This is the left one of two doors that close the front of a welding machine's cabinet. The opening is 710 x 550 mm, and the doors meet in its middle.

- Pivots: 8 mm shoulder screws above and below, 17 mm from the left leg and 10 mm behind the door's face. A 3 mm washer lies under the door. It opens 123°, clear of the leg's 4 mm corner radius.
- Closing edge: a 2 mm steel lip is welded on, 20 mm behind the face. The right door shuts over it, so that one lock holds both.
- Catch: a 40 N magnet on the lower rail acts straight on the door's inner face, 90 mm from the opening's middle.
- Air: the cabinet's fan draws 350 m³/h, and a fifth of it, 70 m³/h, enters here.
- Earth: an M6 stud is welded to the door's inner face, 47 mm from the left leg and 180 mm below the opening's middle. A lead joins it to the cabinet.

There is high voltage inside, so no finger may pass. Workshop air, up to 35 °C. 200 a year.

A magnet that acts on the door itself calls for a steel skin. I use 1.2 mm DC01, punched and louvred with stock tools, folded to a pan of 351 x 544 x 20 mm and powder coated. That leaves 3 mm to the frame and 1 mm to the opening's middle.

The folded edges stiffen the thin sheet. The upper and lower ones carry the 8.2 mm pivot holes, and the closing one reaches back 20 mm to the lip. The coating insulates the door from its pivots, so the earth stud is welded on first and masked.

The hinge corner's outside radius is 2.4 mm, so it swings √(11.6² + 7.6²) + 2.4 = 16.3 mm from the pivot's axis, and the leg is 17 mm away. At 123° the face clears the leg by 0.3 mm.

Air comes in through two columns of 15 louvres. Each opens about 350 mm², together 0.0105 m², so 70 m³/h passes at 1.9 m/s. The slots are 4.8 mm high, too low for a finger, and face down, so that nothing drops in.

The model, in FreeCAD:

```python
"""Front door, measured from the middle of the opening: its face is z = 0, and y points up."""

import FreeCAD as App
import Part
from FreeCAD import Vector


def row(count, pitch, middle=0):
    return [middle + (k - (count - 1) / 2) * pitch for k in range(count)]


BASE_W = 810
BASE_H = 740
TUBE = 50
FLOOR_Z = 140
OPEN_W = BASE_W - 2 * TUBE
OPEN_H = BASE_H - TUBE - FLOOR_Z
DOOR_T = 1.2
DOOR_DEPTH = 20
DOOR_GAP = 3
DOOR_SPLIT = 2
DOOR_RELIEF = 3
DOOR_H = OPEN_H - 2 * DOOR_GAP
PIVOT_IN = 14
PIVOT_BACK = 10
PIVOT_D = 8
LOUVRE_L, LOUVRE_W, LOUVRE_H, LOUVRE_PITCH, LOUVRES, LOUVRE_IN = 80, 16, 6, 30, 15, 106


def rounded(width, length, top, r):
    """Block from the door's back up to top, with its two upper edges along y rounded."""
    block = Part.makeBox(width, length, top + DOOR_DEPTH, Vector(-width / 2, -length / 2, -DOOR_DEPTH))
    edges = [e for e in block.Edges
             if e.CenterOfMass.z > top - 0.01 and abs(e.CenterOfMass.x) > width / 2 - 0.01]
    return block.makeFillet(r, edges)


def folded(width, length, t, r):
    """Sheet of thickness t folded back at both sides, with inside radius r at every corner."""
    return rounded(width, length, 0, r + t).cut(rounded(width - 2 * t, length, -t, r))


def louvre():
    """Hood pressed up from a sheet whose outer face is z = 0, open toward -y."""
    x, z = LOUVRE_L / 2, LOUVRE_W / 2
    hood = Part.makeWedge(-x, 0, -z, z, LOUVRE_H - x, x, LOUVRE_H, z, z, x - LOUVRE_H)
    return hood.rotated(Vector(0, 0, 0), Vector(1, 0, 0), 90)


x0, x1 = DOOR_GAP - OPEN_W / 2, -DOOR_SPLIT / 2
y = DOOR_H / 2
middle = Vector((x0 + x1) / 2, 0, 0)

ends = folded(DOOR_H, x1 - x0 - 2 * DOOR_RELIEF, DOOR_T, DOOR_T)
ends = ends.rotated(Vector(0, 0, 0), Vector(0, 0, 1), 90).translated(middle)
sides = folded(x1 - x0, DOOR_H - 2 * DOOR_RELIEF, DOOR_T, DOOR_T).translated(middle)
door = ends.fuse(sides).removeSplitter()

hood = louvre()
hoods = [hood.translated(Vector(u, v, 0))
         for u in (x0 + LOUVRE_IN, x1 - LOUVRE_IN)
         for v in row(LOUVRES, LOUVRE_PITCH)]
door = door.fuse(hoods).removeSplitter()
door = door.cut([h.translated(Vector(0, 0, -DOOR_T)) for h in hoods])

pivot = Part.makeCylinder((PIVOT_D + 0.2) / 2, DOOR_H, Vector(x0 + PIVOT_IN, -y, -PIVOT_BACK), Vector(0, 1, 0))
result = door.cut(pivot)
Part.show(result)
```
